In a sprung fibre plug, the barrel carries a zirconia ferrule, 1.249 mm in diameter and 6.45 mm long with a 0.2 mm chamfer at its back, so that it can slide back 1.1 mm but never turn. Distances run from the ferrule's tip: the ferrule stands 4.95 mm out of the barrel, which rests on a conical seat, 30° to the axis (1.9 mm across at 4.95), at the front of a 3.2 mm square pocket with corners of 0.6 mm radius; a spring, 2.1 mm inside and 2.9 mm outside, pushes on it at 6.7 with 3.8 to 7.7 N, and a fixed face with a 1.6 mm bore at 11.1 ends its travel. A PTFE tube of 1.4 mm outside diameter is held in its tail from 8.0 mm back and guides the 0.9 mm buffered fibre, which is bonded behind the ferrule; the maker needs 400,000 a year and has no reamer small enough for the ferrule's seat.

A square flange in a square pocket stops rotation, so I start from 3.0 mm square brass bar, turned and nickel-plated. That leaves 0.1 mm a side in the pocket. The flange's corners are turned to 3.6 mm across, to clear the pocket's rounded ones.

The flange is 1.75 mm long. Its front is turned to the seat's 30° cone, so the spring centres the barrel each time it returns. The 2.0 mm tail fits inside the spring and ends at 10.0 mm from the tip, which gives the 1.1 mm of travel before it meets the fixed face.

With no reamer that small, a broach sizes the bore to 1.23 mm, a press fit of 0.019 mm on the ferrule. The broach has to pass right through, so there is no floor for the ferrule to stop on; a gauge sets the 4.95 mm, and epoxy fills the bore behind. The bore is masked from plating to keep the fit. The tail opens to 1.35 mm for 2 mm, which grips the 1.4 mm tube.

CAD program (CadQuery, mm):

```python
"""LC barrel. The ferrule is pressed into the through bore until a gauge stops it at its stand-out; epoxy then fills the bore behind it. z = 0 is the barrel's front, 4.95 mm behind the ferrule's tip, and Z runs back to the tail."""

from math import radians, tan
import cadquery as cq

BARREL_AF, BARREL_CORNER_D, BARREL_NOSE_D, BARREL_CONE = 3.0, 3.6, 1.9, 30
FLANGE_L, BARREL_L, BARREL_TAIL_D = 1.75, 5.05, 2.0
BARREL_BORE, BARREL_LEAD = 1.23, 0.1
GUIDE_SEAT_D = 1.35
GUIDE_IN = 2


def revolved(*outline):
    """A round body from the (diameter, z) corners of its section."""
    return (
        cq.Workplane("XZ")
        .polyline([(d / 2, z) for d, z in outline])
        .close()
        .revolve(360, (0, 0), (0, 1))
    )


def barrel_cone(d, length, z=0):
    """A round with a coned nose, which shapes the barrel's flange."""
    rise = (d - BARREL_NOSE_D) / 2 / tan(radians(BARREL_CONE))
    return revolved((0, z), (BARREL_NOSE_D, z), (d, z + rise), (d, z + length), (0, z + length))


guide_z = BARREL_L - GUIDE_IN
bore = revolved(
    (0, 0), (BARREL_BORE + 2 * BARREL_LEAD, 0), (BARREL_BORE, BARREL_LEAD), (BARREL_BORE, guide_z), (GUIDE_SEAT_D, guide_z),
    (GUIDE_SEAT_D, BARREL_L - BARREL_LEAD), (GUIDE_SEAT_D + 2 * BARREL_LEAD, BARREL_L), (0, BARREL_L),
)

result = (
    cq.Workplane("XY")
    .rect(BARREL_AF, BARREL_AF)
    .extrude(FLANGE_L)
    .intersect(barrel_cone(BARREL_CORNER_D, FLANGE_L))
    .faces(">Z")
    .workplane(origin=(0, 0, 0))
    .circle(BARREL_TAIL_D / 2)
    .extrude(BARREL_L - FLANGE_L)
    .cut(bore)
)
```
